On a rail guided shuttle, a current collector of about 0.5 kg has to hang from the truck that follows the rail. The truck is a flat plate; take the centre of its top face as datum, with y along the rail and the conductor bar's open face lower down at x −53 mm. The plate's edge lies at x −92 mm, and it has two M8 threads at x −70, y ±22 mm. A swivel flange of 40 mm radius stands on its middle. The collector reaches toward +x from its flat back at x −143 mm, with its two M6 threads 74 mm below the datum at y ±28 mm, and needs 8 mm of height setting either way. Running into an end buffer brings 10 m/s² along y. The hall is dry, with dust from the floor, and 60 brackets are needed a year.

The load is tiny: 0.5 kg at 10 m/s² is 5 N. What counts is that the collector keeps its place while the truck shakes, so I choose stiffness over lightness. The bracket is an angle of 5 mm S235, 80 mm wide, laser-cut and folded once.

The short leg lies on top of the truck plate. It takes the two M8 bolts through 9 mm holes and ends 15 mm short of the swivel flange. It then reaches 51 mm past the plate's edge to the bend, where the long leg drops to 99 mm below the datum. That is 25 mm below the collector's screws.

Height is set by two upright slots, 22.6 x 6.6 mm, which give an M6 screw 8 mm each way. The slots are in this piece because the collector's threads are fixed. Zinc plating covers the cut edges as well.

The part in FreeCAD (millimetres):

```python
"""Collector bracket. Hangs from the front truck, so that the collector follows the rail; its slots set the height.
The centre of the truck plate's top face lies at x 410, y 0, z 170 here."""

import FreeCAD as App
import Part
from FreeCAD import Vector
import math

X, Y, Z = Vector(1, 0, 0), Vector(0, 1, 0), Vector(0, 0, 1)
BOTH = (-1, 1)
CLEAR = {3: 3.4, 4: 4.5, 5: 5.5, 6: 6.6, 8: 9, 10: 11, 12: 13.5, 14: 16, 16: 17.5}
RAIL_X = 410
BAR_Z = 46
SWIVEL_Z = 170
HANGER_X, HANGER_W, HANGER_T, HANGER_BOLTS = RAIL_X - 143, 80, 5, [(-70, s * 22) for s in BOTH]
COLLECTOR_Z, COLLECTOR_BOLTS, COLLECTOR_SETTING = 50, (-28, 28), 8  # its screws above the shoes, and their slots each way


def line(a, b):
    return Part.LineSegment(a, b).toShape()


def folded(x, z0, z1, end, t, r, width):
    """A bent sheet: its inner face runs up x from z0 to z1, then along z1 to end; r is the inside radius."""
    y = -width / 2
    cx, cz = x + r, z1 - r

    def bend(radius):
        k = radius * math.sqrt(0.5)
        return Part.Arc(Vector(cx - radius, y, cz), Vector(cx - k, y, cz + k), Vector(cx, y, cz + radius)).toShape()

    section = Part.Wire([
        line(Vector(x, y, z0), Vector(x, y, cz)),
        bend(r),
        line(Vector(cx, y, z1), Vector(end, y, z1)),
        line(Vector(end, y, z1), Vector(end, y, z1 + t)),
        line(Vector(end, y, z1 + t), Vector(cx, y, z1 + t)),
        bend(r + t),
        line(Vector(x - t, y, cz), Vector(x - t, y, z0)),
        line(Vector(x - t, y, z0), Vector(x, y, z0)),
    ])
    return Part.Face(section).extrude(Y * width)


def slot(length, width, depth, x, y, z):
    """A round-ended slot along z, cut from x towards -x."""
    r, h = width / 2, (length - width) / 2
    outline = Part.Wire([
        line(Vector(x, y - r, z - h), Vector(x, y - r, z + h)),
        Part.Arc(Vector(x, y - r, z + h), Vector(x, y, z + h + r), Vector(x, y + r, z + h)).toShape(),
        line(Vector(x, y + r, z + h), Vector(x, y + r, z - h)),
        Part.Arc(Vector(x, y + r, z - h), Vector(x, y, z - h - r), Vector(x, y - r, z - h)).toShape(),
    ])
    return Part.Face(outline).extrude(X * -depth)


z, end = BAR_Z + COLLECTOR_Z, RAIL_X + HANGER_BOLTS[0][0] + 15
bracket = folded(HANGER_X, z - 25, SWIVEL_Z, end, HANGER_T, 6, HANGER_W)
for x, y in HANGER_BOLTS:
    bracket = bracket.cut(Part.makeCylinder(CLEAR[8] / 2, HANGER_T, Vector(RAIL_X + x, y, SWIVEL_Z), Z))
for y in COLLECTOR_BOLTS:
    bracket = bracket.cut(slot(CLEAR[6] + 2 * COLLECTOR_SETTING, CLEAR[6], HANGER_T, HANGER_X, y, z))

result = bracket
Part.show(result)
```
